Three of these carry a cloth lampshade, so 30,000 are needed a year. Each runs from a flat steel ring, 63 mm across and 1 mm thick, up to a round hoop of 2.5 mm steel wire. The datum is the ring's upper face on the shade's axis: the hoop's wire has its centre 58.15 mm from the axis and 29.55 mm above that face. A cover with a flange 50 mm across sits on the ring's middle and must stay clear. The shade weighs about 0.1 kg, a third of it on each piece, and a bulb of up to 60 W warms the air around it.

Steel wire of 2.5 mm, the same stock as the hoop, is easy to weld at both ends. I cut it from mild steel S235 and give it one bend, which makes a foot and a leg.

The foot lies on the ring and starts 26 mm from the axis, 1 mm clear of the flange. About 5 mm of it is straight before the bend, for the resistance weld. The leg then rises at 48 degrees and ends on the surface of the hoop's wire, where it is welded.

The bend has a 4 mm radius on the wire's centre line, so 2.75 mm inside, a little more than one wire thickness. The load is small: 0.33 N at a lever of 27 mm gives 9 N mm, or 6 MPa in this wire. Welded up, the frame is powder coated.

The part in CadQuery (millimetres):

```python
"""Spoke.

The origin is on the shade's axis at the top of the cup, which is the cover on the ring.
z runs down from there, so the ring's upper face is at z = 45 and the hoop at a smaller z.
"""

import math
import cadquery as cq

CUP_H = 45
SHADE_TOP_D = 120
SHADE_Z = 14  # top rim below the top of the cup
WALL_T, WIRE = 0.4, 2.5  # cloth with its backing, which ends at the hoops, and the frame's wire
TAPE_T = 0.2
SPOKE_START = 26
SPOKE_ANGLE = 48
SPOKE_R = 4
ROLL_R = WIRE / 2 + TAPE_T
TOP_HOOP = cq.Vector(SHADE_TOP_D / 2 - ROLL_R - WALL_T, SHADE_Z + ROLL_R)
SPOKE_Z = CUP_H - WIRE / 2
SPOKE_KNEE = TOP_HOOP.x - (SPOKE_Z - TOP_HOOP.y) / math.tan(math.radians(SPOKE_ANGLE))
SPOKE_RISE = (SPOKE_Z - TOP_HOOP.y) / math.sin(math.radians(SPOKE_ANGLE)) - WIRE / 2

angle = math.radians(SPOKE_ANGLE)
bend = SPOKE_R * math.tan(angle / 2)  # from the knee to each end of its arc
path = (
    cq.Workplane("XZ")
    .moveTo(SPOKE_START, SPOKE_Z)
    .lineTo(SPOKE_KNEE - bend, SPOKE_Z)
    .tangentArcPoint(
        (SPOKE_KNEE + bend * math.cos(angle), SPOKE_Z - bend * math.sin(angle)),
        relative=False,
    )
    .lineTo(SPOKE_KNEE + SPOKE_RISE * math.cos(angle), SPOKE_Z - SPOKE_RISE * math.sin(angle))
    .wire()
)
spoke = cq.Workplane("YZ", origin=(SPOKE_START, 0, SPOKE_Z)).circle(WIRE / 2).sweep(path)

result = spoke
```
